- Closes the service opening under a tracked robot, through which the pump is taken out.
- The opening is 260 mm across the machine and 256 mm along it, with 30 mm corner radii. Datum: its middle.
- A 32 mm hole centred at (-130, +116) mm notches one corner. It must be covered too.
- M10 nuts sit inside the belly at (±147, ±80) mm.
- The belly is 90 mm above the ground. At least 75 mm must stay clear under the cover and whatever holds it.
- It scrapes over rubble, and is removed lying on one's back.
- It need not be watertight.
- 150 a year. The deburring drum takes pieces up to 300 mm.

A flat plate does this job. It is laser-cut from 4.76 mm S355 and painted, with no folded rim to catch on rubble.

It laps the opening by 34 mm all round, which makes it 328 x 324 mm. The lap is set by the notched corner: the notch reaches 16 mm past the opening's side, and the cover still goes 18 mm beyond it. The screws then lie in the middle of the lap, 17 mm from either edge.

Four 11 mm holes take M10 button-head screws. Plate and heads together hang about 10 mm below the belly, so 80 mm stays clear. The corners are rounded to 20 mm.

The plate is too large for the deburring drum, so its edges are brushed by hand before painting.

CAD program (FreeCAD, mm):

```python
"""Belly cover. The opening's middle is at (0, MANHOLE_Y), not at the origin; the face at z = T5 lies against the belly."""

import FreeCAD as App
import Part
from FreeCAD import Vector

T5 = 4.76
CLEAR = {3: 3.4, 4: 4.5, 5: 5.5, 6: 6.6, 8: 9, 10: 11, 12: 13.5, 16: 17.5}  # ISO 273 medium
MANHOLE_Y = 118
MANHOLE = (260, 256)
MANHOLE_LAP = 34
MANHOLE_BOLTS = [(x * (MANHOLE[0] + MANHOLE_LAP) / 2, MANHOLE_Y + y) for x in (-1, 1) for y in (-80, 80)]


def plate(blank, thickness, *holes):
    """A flat piece on z = 0, with holes given as (diameter, centres)."""
    piece = blank
    for diameter, centres in holes:
        for x, y in centres:
            piece = piece.cut(Part.makeCylinder(diameter / 2, thickness + 2, Vector(x, y, -1)))
    return piece


def panel(xs, ys, thickness, radius):
    box = Part.makeBox(xs[1] - xs[0], ys[1] - ys[0], thickness, Vector(xs[0], ys[0], 0))
    corners = [e for e in box.Edges if abs(e.CenterOfMass.z - thickness / 2) < 1e-6]
    return box.makeFillet(radius, corners)


def both(size):
    return (-size, size)


blank = panel(*[both(size / 2 + MANHOLE_LAP) for size in MANHOLE], T5, 20)
result = plate(blank.translated(Vector(0, MANHOLE_Y, 0)), T5, (CLEAR[10], MANHOLE_BOLTS))
Part.show(result)
```
